We need a seat for the worm gearbox that drives one track. The gearbox's foot is 103 mm wide and 144 mm long, with four holes for M8 bolts, 85 mm apart across and 100 mm along. Peak output torque is 170 N m about the crosswise output axis.

Take the point under that axis as datum, with all supports 222 mm above the floor. In front, a cross member's top runs from 179 to 103 mm ahead of the datum. From there an arm, 51 mm wide, runs back under the gearbox's middle. A carrier post, 41 mm square, has its front face 102 mm behind the datum and should be tied in. An electronics tray at the same level ends 55 mm inboard of the gearbox's middle and joins here. The bolts go in from below, beside the arm. Outdoor use, 400 a year.

The torque tries to tip the gearbox along its 100 mm bolt spacing: 170 / 0.1 = 1,700 N per pair, or 850 N per bolt. Each bolt is 17 mm beside the arm, so the plate bends there. If only a 34 mm strip works, 7.94 mm S235 sees 850 x 17.1 / 357 = 41 MPa.

I laser-cut the plate and fold it once into an L. The floor is 110 mm wide, so that its edge meets the tray. It runs from 168 mm ahead of the datum, where it overlaps the cross member by 65 mm, back to the post. There it turns up 76 mm, and this upright gives a long weld against the post and stiffens the rear end. Its front face is 22 mm clear of the gearbox. The inside bend radius is 10 mm.

Four 9 mm holes leave the M8 bolts some float, so that the gearbox can be lined up with its shaft before they are tightened.

The part in CadQuery (millimetres):

```python
"""Gearbox bracket. An L under and behind the gearbox; the origin lies under the output axis."""

import cadquery as cq

HEAVY = 7.94
HEAVY_BEND_R = 10
SPROCKET = (528, 302)
REAR_POST_Y = 630
FOOT_X, FOOT_Y = 85, 100  # NMRV063: plain holes through the foot's flange; its tapped holes M8 x 14 lie in the side's ring
BRACKET_W, BRACKET_FRONT, BRACKET_H, FOOT_HOLE = 110, 360, 76, 9

front, rear = BRACKET_FRONT - SPROCKET[0], REAR_POST_Y - SPROCKET[0]
bend = HEAVY_BEND_R + HEAVY
bracket = (
    cq.Workplane("YZ")
    .moveTo(front, 0)
    .lineTo(rear - bend, 0)
    .tangentArcPoint((rear, bend), relative=False)
    .lineTo(rear, BRACKET_H)
    .lineTo(rear - HEAVY, BRACKET_H)
    .lineTo(rear - HEAVY, bend)
    .tangentArcPoint((rear - bend, HEAVY), relative=False)
    .lineTo(front, HEAVY)
    .close()
    .extrude(BRACKET_W / 2, both=True)
    .copyWorkplane(cq.Workplane("XY", origin=(0, 0, HEAVY)))
    .rarray(FOOT_X, FOOT_Y, 2, 2)
    .hole(FOOT_HOLE)
)

result = bracket
```
